- Fixed half of a powered hip joint. It also carries the patient's hanging strap.
- Datum: the hip axis and the outer face, away from the patient.
- Torque sensor in the outer face: 90 mm disc, 6 mm thick, eight M5 screws on an 80 mm circle. Its gauges lie within 70 mm and need free space.
- Encoder: 30 mm across, reaching 12.4 mm in from the outer face, serviced from the patient's side. A 4 mm lead leaves sideways.
- Stop pin: 8 mm, on a 53 mm radius, entering 6 mm. It must stop after 129° of swing.
- Bracket on the outer face: four M8 screws, 18 mm either side, 104 and 133 mm above the axis.
- Strap: 50 mm webbing, hung straight above the axis, up to 1,000 N.
- Joint torque: 100 N m at peak.
- 300 a year, for left and right legs.

The encoder sets the thickness: 12.4 mm for the encoder, half a millimetre of air and 3 mm for a flush lid make 16 mm. I mill the seat from 6061-T6, working from both faces.

A 124 mm disc takes the sensor in a 6 mm recess, with 1.4 mm more depth under the gauges. A groove on the patient's side leads the encoder's wire out to either edge. The stop slot is an arc centred straight above the axis, so the same piece suits both legs.

From the disc an 80 mm neck rises past the bracket's screws, whose heads are sunk. Its top is the strap's hanger: a 62 × 10 mm slot under a bar 16 mm square. With 1,000 N the bar sees about 18 MPa, so strength is no issue. The webbing's life is, so the edges of slot and bar are rounded to 6 mm. Below the slot, the strap lies on the patient's side of the seat, across the sinks of the four M8 screws and of the sensor's two upper screws, and across the rim of the lid's recess. Sharp edges there would chafe it, so they are rounded to 1 mm. The rounded recess bares the lid's own sharp rim, so I ask the lid's designer to round that too, to 0.5 mm, which stays clear of its countersunk screws.

The part in build123d (millimetres):

```python
"""Hip seat. The seat strap hangs on the bar at its top; the edges that the webbing touches are rounded.

The hip axis is z, which runs away from the patient; the outer face lies at z = -1, and y is up.
HIP_Z, HANGER_Z and the second figures of HIP_SCREWS are heights over the floor.
"""

import math
from build123d import *

CLEAR = {2: 2.4, 3: 3.4, 4: 4.5, 5: 5.5, 6: 6.6, 8: 9, 10: 11, 12: 12.5}  # clearance holes
HEAD_BORE = {3: 6.5, 4: 8, 5: 10, 6: 11, 8: 15}  # counterbores for ISO 4762
LEAD = 0.5
HIP_RANGE = (-21, 108)
CLAMP_L = 80
HIP_Z = 1018
HIP_SCREWS = [(x, z) for x in (-18, 18) for z in (1122, 1151)]
HANGER_SLOT, HANGER_Z, HANGER_R = (62, 10), (1177, 1193), 6  # a slot and a rounded bar in the hip seat, right over the hip axis
SENSOR_D = 90
SENSOR_Z = (-7, -1)
SPOKE_R = (28.5, 35)
RIM_CIRCLE = 80
UPPER_D, UPPER_Z = 124, (-17, -1)
STOP_R, STOP_PIN, STOP_SLOT, STOP_DEPTH = 53, 8, 10, 7
GAUGE_ROOM = 1.4
GROOVE_W = 5.2
GROOVE_DEPTH = 7.5
CAP_D, CAP_T, CAP_CIRCLE, CAP_BORE = 52, 3.04, 43, 34
MOUTH_R = 1  # on the sinks and the lid's recess, where the strap lies across them
DOWN = (Align.CENTER, Align.CENTER, Align.MAX)


def on_circle(d, angles):
    return [(d / 2 * math.cos(math.radians(a)), d / 2 * math.sin(math.radians(a))) for a in angles]


RIM_SCREWS = on_circle(RIM_CIRCLE, [22.5 + 45 * k for k in range(8)])
CAP_SCREWS = on_circle(CAP_CIRCLE, (90, 210, 330))


def face_at(normal, at):
    """The plane that looks along normal ("+X" ... "-Z") at that coordinate, and how two sizes lie in it: (y, z), (x, z) or (x, y)."""
    k, way = "XYZ".index(normal[1]), Vector(*[(1 if normal[0] == "+" else -1) * (a == normal[1]) for a in "XYZ"])
    return lambda u, v: Plane(origin=tuple([u, v][:k] + [at] + [u, v][k:]), z_dir=way).location


def holes(normal, at, points, d, depth, lead=0):
    """Holes into the face that looks along normal."""
    with Locations(*[face_at(normal, at)(*p) for p in points]):
        Cylinder(d / 2, depth, align=DOWN, mode=Mode.SUBTRACT)
        if lead:
            Cone(d / 2 - 0.1, d / 2 + lead, lead + 0.1, align=DOWN, mode=Mode.SUBTRACT)


def counterbored(normal, at, points, d, depth, sink):
    holes(normal, at, points, CLEAR[d], depth)
    holes(normal, at, points, HEAD_BORE[d], sink)


def block(x, y, z, r=0, along=Axis.Z, mode=Mode.ADD):
    """A box between pairs of coordinates, its edges along one axis rounded."""
    box = Solid.make_box(x[1] - x[0], y[1] - y[0], z[1] - z[0], Plane((x[0], y[0], z[0])))
    return add(box.fillet(r, box.edges().filter_by(along)) if r else box, mode=mode)


def about(half, middle=0):
    return (middle - half, middle + half)


def outline(points):
    """A face through corners (u, v) or (u, v, radius)."""
    face = Face(Wire.make_polygon([p[:2] for p in points]))
    for p in points:
        if len(p) > 2:
            face = face.fillet_2d(p[2], [min(face.vertices(), key=lambda v: math.dist((v.X, v.Y), p[:2]))])
    return face if face.normal_at().Z > 0 else -face


def prism(face, normal, span, mode=Mode.ADD):
    """Extrudes a flat outline between two coordinates along X (it lies in y, z), Y (x, z) or Z (x, y)."""
    plane = {"X": Plane.YZ.offset(span[0]), "Y": Plane.XZ.offset(-span[1]), "Z": Plane.XY.offset(span[0])}[normal]
    return extrude(plane * face, amount=span[1] - span[0], dir=plane.z_dir, mode=mode)


def arc_slot(r, width, middle, half):
    with BuildSketch() as slot:
        SlotArc(Edge.make_three_point_arc(*on_circle(2 * r, (middle - half, middle, middle + half))), width)
    return slot.face()


def upper_seat(neck, swing):
    """The disc and neck, with the sensor's recess, the stop slot, the encoder's hollow and its cable groove."""
    with BuildSketch() as plan:
        Circle(UPPER_D / 2)
        add(neck)
        fillet(plan.vertices().filter_by(lambda v: abs(math.hypot(v.X, v.Y) - UPPER_D / 2) < 0.01 and v.Y > 1), 10)
    prism(plan.face(), "Z", UPPER_Z)
    holes("+Z", UPPER_Z[1], [(0, 0)], SENSOR_D, UPPER_Z[1] - SENSOR_Z[0], LEAD)
    holes("+Z", UPPER_Z[1], [(0, 0)], 2 * SPOKE_R[1], UPPER_Z[1] - SENSOR_Z[0] + GAUGE_ROOM)
    holes("-Z", UPPER_Z[0], [(0, 0)], CAP_BORE, UPPER_Z[1] - UPPER_Z[0])
    holes("-Z", UPPER_Z[0], [(0, 0)], CAP_D + 0.3, CAP_T)
    prism(arc_slot(STOP_R, STOP_SLOT, 90, (swing[1] - swing[0]) / 2 - math.degrees((STOP_SLOT - STOP_PIN - 0.03) / 2 / STOP_R)), "Z", (UPPER_Z[1] - STOP_DEPTH, UPPER_Z[1]), Mode.SUBTRACT)
    counterbored("-Z", UPPER_Z[0], RIM_SCREWS, 5, SENSOR_Z[0] - UPPER_Z[0], 5.5)
    holes("-Z", UPPER_Z[0] + CAP_T, CAP_SCREWS, 3, 8)
    block(about(UPPER_D), about(GROOVE_W / 2), (UPPER_Z[0], UPPER_Z[0] + GROOVE_DEPTH), mode=Mode.SUBTRACT)


HANGER_AT = HANGER_Z[0] - HANGER_SLOT[1] / 2 - HIP_Z

top, half, (inner, outer) = HANGER_Z[1] - HIP_Z, CLAMP_L / 2, UPPER_Z
with BuildPart() as seat:
    upper_seat(outline([(-half, 0), (half, 0), (half, top, 8), (-half, top, 8)]), HIP_RANGE)
    with BuildSketch(Plane.XY.offset(inner)):
        with Locations((0, HANGER_AT)):
            SlotOverall(*HANGER_SLOT)
    extrude(amount=outer - inner, mode=Mode.SUBTRACT)
    fillet(seat.edges(Select.LAST).filter_by(Axis.Z, reverse=True), HANGER_R)
    prism(outline([(-UPPER_D, inner), (top, inner, HANGER_R), (top, outer, HANGER_R), (-UPPER_D, outer)]), "X", about(UPPER_D), Mode.INTERSECT)
    counterbored("-Z", UPPER_Z[0], [(x, z - HIP_Z) for x, z in HIP_SCREWS], 8, UPPER_Z[1] - UPPER_Z[0], 8.5)
    # the mouths under the strap: the bracket's four sinks, the sensor's two upper ones and the lid's recess
    mouths = [((x, z - HIP_Z), HEAD_BORE[8]) for x, z in HIP_SCREWS] + [(p, HEAD_BORE[5]) for p in RIM_SCREWS[1:3]] + [((0, 0), CAP_D + 0.3)]
    fillet(seat.edges().filter_by(lambda e: abs(e.center().Z - inner) < 0.01 and any(abs(math.dist((e.center().X, e.center().Y), p) - d / 2) < 0.01 for p, d in mouths)), MOUTH_R)

result = seat.part
```
